Behind the service openings in the front and rear walls of a wafer grinder's steel base, a part must carry a removable frame and hold the lift-off panel inside it. From the opening's centre, the 3 mm wall is cut out 838 x 391 mm; the frame lies flush in it, 836 x 389 mm outside and 750 x 322 mm inside, with ten M4 screws at x ±396.5 mm (y 0 and ±177.8) and x ±132.2 mm (y ±177.8), and the panel, 744 x 319 mm and under 6 kg, stands on the frame's lower edge and is kept upright by four 15 x 4 mm disc magnets at ±315/±151 mm. The panel's pulls reach 22 mm inward, up to 112 mm above centre, tubes begin 46 mm behind the wall, which ends 212 mm above centre, and people reach through to service pumps; the yearly need is 60, fitted before painting.

Frame and panel both need something behind them, so one flat ring does both jobs. It measures 862 x 415 mm outside, which laps the wall by 12 mm all round for welding. Its 700 x 272 mm window leaves a ledge reaching 25 mm inside the frame's opening. The panel stops against that ledge, and the magnets sit in it. The window's upper edge is 136 mm above centre, so the pulls pass freely.

Thickness follows from threads and magnets. In 4.76 mm an M4 thread has 4.76 / 0.7 = 6.8 turns; in 3 mm sheet it would have about four. The 4 mm magnets also fit wholly within the plate, glued into 15.1 mm holes with their faces flush.

S235 is laser cut, tapped, welded to the wall and powder coated with it. The threads and magnet holes are plugged for coating, since 0.06 mm of powder a side would leave 15.1 - 0.12 = 14.98 mm for a 15 mm magnet; the magnets are glued in afterwards. Arms pass through the window in service, so its edges are broken 0.2 mm.

CAD program (CadQuery, mm):

```python
"""End backing."""

import cadquery as cq

BACK = 4.76
EDGE_BREAK = 0.2  # cut edges that a hand meets; pieces too large to tumble are dressed at the bench
ACCESS_H = 322
END_ACCESS = 750
BORDER_U, BORDER_V = 43, 33.5


def grid(us, vs):
    return [(u, v) for u in us for v in vs]


def corners(u, v):
    return grid((-u, u), (-v, v))


def access_screws(width):
    u, v = (width + BORDER_U) / 2, (ACCESS_H + BORDER_V) / 2
    return grid((-u, -u / 3, u / 3, u), (-v, v)) + [(-u, 0), (u, 0)]


def access_magnets(width):
    return corners(width / 2 - 60, ACCESS_H / 2 - 10)


width = END_ACCESS

window = (
    cq.Workplane("XY")
    .rect(width - 50, ACCESS_H - 50)
    .extrude(-BACK)
    .edges("|Z")
    .fillet(10)
)

backing = (
    cq.Workplane("XY")
    .rect(width + 2 * BORDER_U + 26, ACCESS_H + 2 * BORDER_V + 26)
    .extrude(-BACK)
    .edges("|Z")
    .fillet(5)
    .cut(window)
)

# Both sides of the outline and window are broken; round holes are left out.
backing = backing.faces("|Z").edges().chamfer(EDGE_BREAK)

backing = (
    backing.faces(">Z")
    .workplane(origin=(0, 0, 0))
    .pushPoints(access_screws(width))
    .hole(4)
    .faces(">Z")
    .workplane(origin=(0, 0, 0))
    .pushPoints(access_magnets(width))
    .hole(15.1)
)

result = backing
```
